The blade of a pair of pruning shears turns on this part, which must also let the owner take up side play with a hex key. Measured from the blade's mid-plane, the blade is 3 mm thick with a 6 mm bore, and aluminium cheeks stand on both sides from 1.55 to 9 mm. The near cheek has a 6 mm bore and a seat at 4.8 mm for the head of an M4 × 10 cap screw; the far cheek can be bored and pocketed to suit, up to 12 mm across. The cut loads the pivot with 2.2 kN, roughly half to each cheek. Grit and rain get in. Output is 100,000 a year, and nothing may stand out beyond the cheeks.

Aluminium would soon lose a thread that is adjusted often, so the M4 thread goes into a steel sleeve, and the screw pulls the sleeve toward itself.

A 5.9 mm journal passes through the blade into the near cheek. Behind it a 7.9 mm body fills the far cheek, and the step between them presses on the blade's side and sets its play. The journal ends 0.4 mm short of the screw's seat, which leaves travel for wear.

A 9 mm hexagon, 2 mm high, keeps the sleeve from turning in a pocket of the far cheek. It ends 0.2 mm below the surface.

The near cheek is the more heavily pressed: 1,100 N on 2.55 × 5.9 mm, chamfer left out, is about 73 MPa, which the casting can bear. Bolt steel 23MnB4 is cold headed, since every step grows toward one end, then drilled, tapped, hardened and nickel-plated. A 0.3 mm chamfer finds the blade's bore.

CAD program (CadQuery, mm):

```python
"""Pivot sleeve."""

import math

import cadquery as cq

PIVOT_HOLE = 6
FIT = 0.1
SLOT_WIDE = 3.1
THREAD = 4
SCREW_SEAT = 4.8
SLEEVE_HOLE = 8
HEX = 9
HEX_CORNERS = 9.9
HEX_HIGH = 2
SLEEVE_END = -8.8
TAKE_UP = 0.4

end = cq.Workplane("XY", origin=(0, 0, SLEEVE_END))

head = (
    end.polygon(6, HEX / math.cos(math.pi / 6))
    .extrude(HEX_HIGH)
    .intersect(end.circle(HEX_CORNERS / 2).extrude(HEX_HIGH))
)
barrel = end.circle((SLEEVE_HOLE - FIT) / 2).extrude(-SLOT_WIDE / 2 - SLEEVE_END)
pivot = (
    end.circle((PIVOT_HOLE - FIT) / 2)
    .extrude(SCREW_SEAT - TAKE_UP - SLEEVE_END)
    .faces(">Z")
    .edges()
    .chamfer(0.3)  # finds the blade's bore
)

result = (
    head.union(barrel)
    .union(pivot)
    .faces(">Z")
    .workplane(origin=(0, 0, 0))
    .hole(THREAD)
)
```
